- Job: a rocker on each side of a delivery robot that joins a drive wheel to a front caster, so that both follow the floor.
- Datum: pivot axis; x across, y rearward, z up.
- Pivot: 10 mm pin in two bushes, 12 mm outside, with 1 mm flanges, between fork cheeks 32.6 mm apart.
- Wheel axle: 16 mm, at y 82, z 0. It has a flat 6.5 mm below its centre, on which a 30 x 46 mm plate with two M5 screws, 29 mm apart, presses from below.
- Brake: against the side toward the wheel, 15 mm from the middle; M4 threads 30 mm before and behind the axle.
- Caster: plate 72 x 54 mm, face at z 5.5, centre y -65, M6 holes on 58 x 40 mm.
- Springs: 26 mm outside, at y 138, ending at z 3.5 below and z 8.5 above; a 10 mm guide screw runs through both.
- Motion ±6°, ended by two rubber stops round the guide screw, 18 mm outside, which meet the arm between the springs, one from above and one from below.
- Load: 340 N on tyre (65 mm outboard) or caster; 12 N m motor torque.
- 6,000 a year, for both sides.

Seats point in four directions and 6,000 are needed a year, so I die-cast the arm in A380 and machine only the seats of the axle, the caster and its nuts, the holes and the threads. It is symmetrical about its middle plane, where the die parts, so one casting serves both sides.

The body is 30 mm wide, which with the bush flanges leaves 0.3 mm a side in the fork. Pockets from both sides leave a 4 mm web along the front and 9.4 mm round the axle, where brake and motor torque enter.

The axle goes in from below through an open slot. The saddle lies 0.3 mm above the axle's flat, so the plate presses on the flat first and holds the torque. Its M5 threads are 12 mm deep.

The caster's shoe is 5.5 mm thick, with its underside milled. Each spring sits in a pocket on a 5 mm web. The hole there is 14 mm, because the web shifts up to 1.7 mm along the arm at 6° and must not touch the 10 mm screw.

CAD program (build123d, mm):

```python
"""Swing arm. With stock, the die casting."""

import math
from build123d import *

SIDES = (1, -1)  # right, left
CLEAR = {3: 3.4, 4: 4.5, 5: 5.5, 6: 6.6, 8: 9}  # ISO 273 clearance holes
PITCH = {3: 0.5, 4: 0.7, 5: 0.8, 6: 1, 8: 1.25}  # ISO 261 coarse threads
CASTER_H = 88
CASTER_PLATE = (72, 54, 2.5)
CASTER_HOLES = (58, 40)
FRONT_CASTER_Y = -182
AXLE_Y = -35
TYRE_D = 165
AXLE_D = 16
AXLE_FLAT = 6.5
BRAKE_SCREW_R = 30
ARM_W = 30
PIVOT_Y = -117
PIVOT_Z = TYRE_D / 2
AXLE_ON_ARM, CASTER_ON_ARM = (AXLE_Y - PIVOT_Y, TYRE_D / 2 - PIVOT_Z), (FRONT_CASTER_Y - PIVOT_Y, CASTER_H - PIVOT_Z)
SHOE_HALF_L, SHOE_T, SHOE_NUT_SEAT = CASTER_PLATE[1] / 2 + 1.5, 5.5, 13
SADDLE_Z = AXLE_ON_ARM[1] - AXLE_FLAT + 0.3
SADDLE_SCREW = 14.5
BUSH_D = 12
ARM_THREAD = 12
SPRING_Y, TAIL_Z, TAIL_T, SEAT_WEB, GUIDE_HOLE = 21, 6, 8, 5, 14
SPRING_D = 26
X, Y, Z = Vector(1, 0, 0), Vector(0, 1, 0), Vector(0, 0, 1)
CUT = Mode.SUBTRACT


def tan(degrees):
    return math.tan(math.radians(degrees))


def at_x(x):
    """Sketch plane for (y, z)."""
    return Plane.YZ.offset(x)


def facing(point, way):
    """The place of a fastener or unit whose z axis points that way."""
    return Location(Plane(origin=point, x_dir=Y if abs(way.X) > 0.9 else X, z_dir=way))


def rect(u0, u1, v0, v1, r=0):
    return [(u0, v0, r), (u1, v0, r), (u1, v1, r), (u0, v1, r)]


def inset(corners, by, closed=True):
    """The corners (u, v, radius) of an outline, moved to the left of its run."""
    points, moved = [Vector(*c[:2]) for c in corners], []
    for k, (p, c) in enumerate(zip(points, corners)):
        a, b = (p - points[k - 1]).normalized(), (points[(k + 1) % len(points)] - p).normalized()
        if not closed:
            a, b = b if k == 0 else a, a if k == len(points) - 1 else b
        q = p + Z.cross(a + b) * (by / (1 + a.dot(b)))
        r = max(c[2] - by * math.copysign(1, a.cross(b).Z), 0.3) if len(c) > 2 and c[2] else 0
        moved.append((q.X, q.Y, r))
    return moved


def outline(corners, plane=Plane.XY, closed=True):
    """Lines and arcs through corners (u, v) or (u, v, radius)."""
    points, turns = [plane.from_local_coords((c[0], c[1], 0)) for c in corners], []
    for k, (p, c) in enumerate(zip(points, corners)):
        if len(c) < 3 or not c[2]:
            turns.append([p])
            continue
        a, b = (points[k - 1] - p).normalized(), (points[(k + 1) % len(points)] - p).normalized()
        half = math.acos(a.dot(b)) / 2
        reach = c[2] / math.tan(half)
        turns.append([p + a * reach, p + (a + b).normalized() * (c[2] / math.sin(half) - c[2]), p + b * reach])
    edges = []
    for turn, following in zip(turns, turns[1:] + turns[:closed]):
        edges += [Edge.make_three_point_arc(*turn)] if len(turn) == 3 else []
        edges.append(Edge.make_line(turn[-1], following[0]))
    return Wire(edges)


def profile(corners, plane=Plane.XY):
    return Face(outline(corners, plane))


def block(x0, x1, y0, y1, z0, z1):
    return Solid.make_box(abs(x1 - x0), abs(y1 - y0), abs(z1 - z0), Plane((min(x0, x1), min(y0, y1), min(z0, z1))))


def ruled(*sections):
    """A solid through sections (corners, plane)."""
    return Solid.make_loft([outline(*s) for s in sections], ruled=True)


def drafted(corners, at, start, end, degrees=0):
    """An anticlockwise outline drawn out from start to end, narrowing by its draft."""
    if not degrees:
        return Solid.extrude(profile(corners, at(start)), at(end).origin - at(start).origin)
    return ruled((corners, at(start)), (inset(corners, abs(end - start) * tan(degrees)), at(end)))


def peg(point, way, d, length, degrees=0):
    """A round boss or hole from a point, narrowing by its draft."""
    plane = Plane(origin=point, z_dir=way)
    return Solid.make_cone(d / 2, d / 2 - length * tan(degrees), length, plane) if degrees else Solid.make_cylinder(d / 2, length, plane)


def tapped(point, way, size, depth):
    """A blind thread, with three pitches of tap drill and the drill's point beyond it."""
    drill, deep = size - PITCH[size], depth + 3 * PITCH[size]
    tip = Solid.make_cone(drill / 2, 0, 0.3 * drill, Plane(origin=Vector(point) + way * deep, z_dir=way))
    return peg(point, way, size, depth).fuse(peg(point, way, drill, deep), tip)


def turned(points):
    """Half of a round piece's section, as (radius, z)."""
    return profile(points, Plane.XZ)


def pierce(points, d, z=0, reach=10):
    """Upright holes through the sheet that lies at height z."""
    add([peg((x, y, z - reach), Z, d, 2 * reach) for x, y in points], mode=CUT)


def caster_screws(casters):
    return [(x + a * CASTER_HOLES[0] / 2, y + b * CASTER_HOLES[1] / 2) for x, y in casters for a in SIDES for b in SIDES]


def parted(corners, half, degrees):
    """An outline drawn out to both sides of x = 0, with its draft."""
    narrow = inset(corners, half * tan(degrees))
    return ruled((narrow, at_x(-half)), (corners, at_x(0)), (narrow, at_x(half)))


def spring_pocket(way):
    """A spring's seat and half of the hole for its guide, open upward (1) or downward (-1)."""
    floor = SEAT_WEB / 2
    section = [(0, 0), (GUIDE_HOLE / 2, 0), (GUIDE_HOLE / 2 + 0.3, floor), (SPRING_D / 2 + 0.5, floor), (SPRING_D / 2 + 1, TAIL_T), (0, TAIL_T)]
    return Solid.revolve(turned(section), 360, Axis.Z).moved(facing((0, SPRING_Y - PIVOT_Y, TAIL_Z), way * Z))


stock = 0

(y, z), (c, face), half, tail, r = AXLE_ON_ARM, CASTER_ON_ARM, ARM_W / 2, SPRING_Y - PIVOT_Y, AXLE_D / 2 - 2.5 * stock
toe, top, under, over = CASTER_PLATE[1] / 2, face + SHOE_T, TAIL_Z - TAIL_T / 2, TAIL_Z + TAIL_T / 2
front, rear = y - BRAKE_SCREW_R, y + BRAKE_SCREW_R
side = [(c - 22, face), (c + SHOE_HALF_L + 3, face, 4), (-16, -11, 14), (20, -11, 30), (y - 24, SADDLE_Z), (rear + 5, SADDLE_Z, 2), (rear + 7, under, 2),
        (tail + 17, under, 2), (tail + 17, over, 2), (tail - 18, over, 8), (y + 16, 13, 8), (-30, 20, 30), (c - 18, 20, 5), (c - 22, top)]
shoe = rect(c - toe, c + toe, face - 1, top + 0.8, 1)
pockets = [(2, [(c - 18, 11.9, 1.5), (c + toe + 2, 11.9, 3), (-9.6, -10.5, 2), (-9.6, 15.8, 2), (-30, 16.8, 25), (c - 16, 16.8, 2)]),
           (2, rect(-6.8, 6.8, 9.6, 15.2, 2)),
           (2, [(9.6, -7.8, 2), (20, -7.8, 25), (front - 4.5, -4.4, 2), (front - 4.5, 2, 3), (front - 1.5, 5, 3), (front - 1.5, 12.3, 2), (9.6, 14.6, 2)]),
           (4.7, [(front + 4.5, -3, 2), (y - 11, -3, 2), (y - 11, 5, 8), (y - 3, 11.2, 1), (front + 1.5, 12.2, 2), (front + 1.5, 5, 3), (front + 4.5, 2, 3)]),
           (4.7, [(y + 11, -3, 2), (rear - 4.5, -3, 2), (rear - 4.5, 4.4, 4), (rear + 7, 4.4, 1), (rear + 7, 7.6, 1), (y + 16, 10.3, 3), (y + 3, 11, 1), (y + 11, 5, 8)])]
with BuildPart() as arm:
    add(parted(side, half, 1.5))
    add(parted(shoe, CASTER_PLATE[0] / 2, 1))  # the front caster's shoe
    add([drafted(pocket, at_x, s * half, s * floor, 3) for floor, pocket in pockets for s in SIDES], mode=CUT)
    add([spring_pocket(way) for way in SIDES], mode=CUT)
    if stock:
        add([peg((0, 0, 0), s * X, BUSH_D - 4 * stock, half, -2.5) for s in SIDES], mode=CUT)
        add([peg((0, u, z), s * X, CLEAR[4] - 4 * stock, half, -2.5) for u in (front, rear) for s in SIDES], mode=CUT)
        add(parted(rect(y - r, y + r, z - 3 * r, z + r, r - 0.1), half + 1, -2.5), mode=CUT)
    else:
        add([peg((-half, 0, 0), X, BUSH_D, ARM_W), peg((-half, y, z), X, AXLE_D, ARM_W), block(-half, half, y - r, y + r, z - 2 * r, z)], mode=CUT)
        add([tapped((0, y + e * SADDLE_SCREW, SADDLE_Z), Z, 5, ARM_THREAD) for e in SIDES], mode=CUT)
        add([peg((-half, u, z), X, CLEAR[4], ARM_W) for u in (front, rear)], mode=CUT)
        add(block(-CASTER_PLATE[0], CASTER_PLATE[0], c - SHOE_HALF_L, c + SHOE_HALF_L, 0, face), mode=CUT)
        pierce(caster_screws([(0, c)]), CLEAR[6], top)
        add([peg((u, v, top), Z, SHOE_NUT_SEAT, 2) for u, v in caster_screws([(0, c)])], mode=CUT)

result = arm.part
```
